The case that holds a drone's battery terminals is 164 mm wide and 52 mm deep, with a 2.5 mm wall, and this piece keeps rain out between its rim and its lid, which stops on the screws' collars 2 mm above the rim. With the datum at the middle of the rim's front edge and y rearward, 5.4 mm collars stand at (±77, 5), (±77, 47), (0, 5) and (±26, 56), and the wall steps inward round the first five; a battery socket with a 35 x 27 mm flange, level with the rim, passes its 30 x 22 mm body up through the lid at (0, 35), and an 11.6 mm boss hangs from the lid at (44, 24). The lid comes off for service, and 2,000 are needed a year.

Two joints need sealing at the same height: the case's rim and the socket's flange. One sheet of closed-cell foam does both, so there is no second ring to lose when the lid is off. It is cut on a steel-rule die, which costs little.

The foam is 3 mm thick and the collars stop the lid at 2 mm, so it is squeezed by a third whatever the screws' torque.

The outer edge is notched round the five collars at the rim, with 0.2 mm of room, and ends short of the two at y 56. All screws therefore stay outside the seal, and water that creeps down a thread doesn't reach the terminals. This works because the wall steps inward behind each notch.

The socket's opening is cut to 30 x 22 mm, which leaves a band 2.5 mm wide on the flange all round. A 14 mm hole clears the boss. The rest of the sheet stays whole, which keeps it flat and easy to place.

CAD program (build123d, mm):

```python
"""Power gasket. One sheet under the lid: it seals on the case's rim and on the socket's flange."""

from math import acos, sin, tan
from build123d import *

BOTH = (-1, 1)
POWER_CASE = (164, 52, 54)
POWER_FOAM = (3, 2)
POWER_CORNERS = [(77 * i, 26 + 21 * j) for i in BOTH for j in BOTH]
POWER_FRONT_SCREW = (0, 5)
BAR_Y = 35
SOCKET = (30, 22)
BATTERY_LOCK = (44, 24)


def outline(corners):
    """A flat face from its corners, (x, y) or (x, y, radius)."""
    points, wire = [Vector(*c[:2]) for c in corners], []
    for before, here, after, corner in zip(points[-1:] + points, points, points[1:] + points[:1], corners):
        if len(corner) < 3 or not corner[2]:
            wire.append([here])
            continue
        a, b = (before - here).normalized(), (after - here).normalized()
        half = acos(a.dot(b)) / 2
        run, crown = corner[2] / tan(half), corner[2] / sin(half) - corner[2]
        wire.append([here + a * run, here + (a + b).normalized() * crown, here + b * run])
    edges = []
    for this, following in zip(wire, wire[1:] + wire[:1]):
        if len(this) == 3:
            edges.append(Edge.make_three_point_arc(*this))
        if (following[0] - this[-1]).length > 1e-6:
            edges.append(Edge.make_line(this[-1], following[0]))
    face = Face(Wire(edges))
    return face if face.normal_at().Z > 0 else -face


def box_corners(w, h, r=0, at=(0, 0)):
    return [(at[0] + i * w / 2, at[1] + j * h / 2, r) for i, j in ((-1, -1), (1, -1), (1, 1), (-1, 1))]


def disc(d, at=(0, 0)):
    return Face(Wire.make_circle(d / 2, Plane((*at, 0))))


def mirrored(half):
    """The corners of an outline that is symmetric about x = 0."""
    return [*half, *((-c[0], *c[1:]) for c in reversed(half))]


def slab(face, start, end, draft=0, on=Plane.XY):
    """A face drawn from one height to another; with draft it narrows on the way."""
    base, way = Pos(0, 0, start) * face, Vector(0, 0, end - start)
    if draft:
        base = base if base.normal_at().Z * way.Z > 0 else -base
        return on.location * Solid.extrude_taper(base, way, draft)
    return on.location * Solid.extrude(base, way)


def pad(face, start, end, draft=0, on=Plane.XY):
    add(slab(face, start, end, draft, on))


def foam_gasket(thickness, edge, holes):
    with BuildPart() as part:
        pad(outline(edge) - [outline(hole) if len(hole) > 2 else disc(*hole) for hole in holes], 0, thickness)
    return part.part


LID_STOP_D = 5.4
GASKET_NOTCH = LID_STOP_D / 2 + 0.2
POWER_GASKET = (mirrored([(GASKET_NOTCH, POWER_FRONT_SCREW[1] + GASKET_NOTCH, 2.5), (GASKET_NOTCH, 0.2),
                          *(corner for (x, y), j, edge in zip(POWER_CORNERS[2:], BOTH, (0.2, POWER_CASE[1] + 1))
                            for corner in [(x - GASKET_NOTCH, edge), (x - GASKET_NOTCH, y - j * GASKET_NOTCH, 2.5), (POWER_CASE[0] / 2, y - j * GASKET_NOTCH)][::-j])]),
                [box_corners(*SOCKET, 2, (0, BAR_Y)), (14, BATTERY_LOCK)])

result = foam_gasket(POWER_FOAM[0], *POWER_GASKET)
```
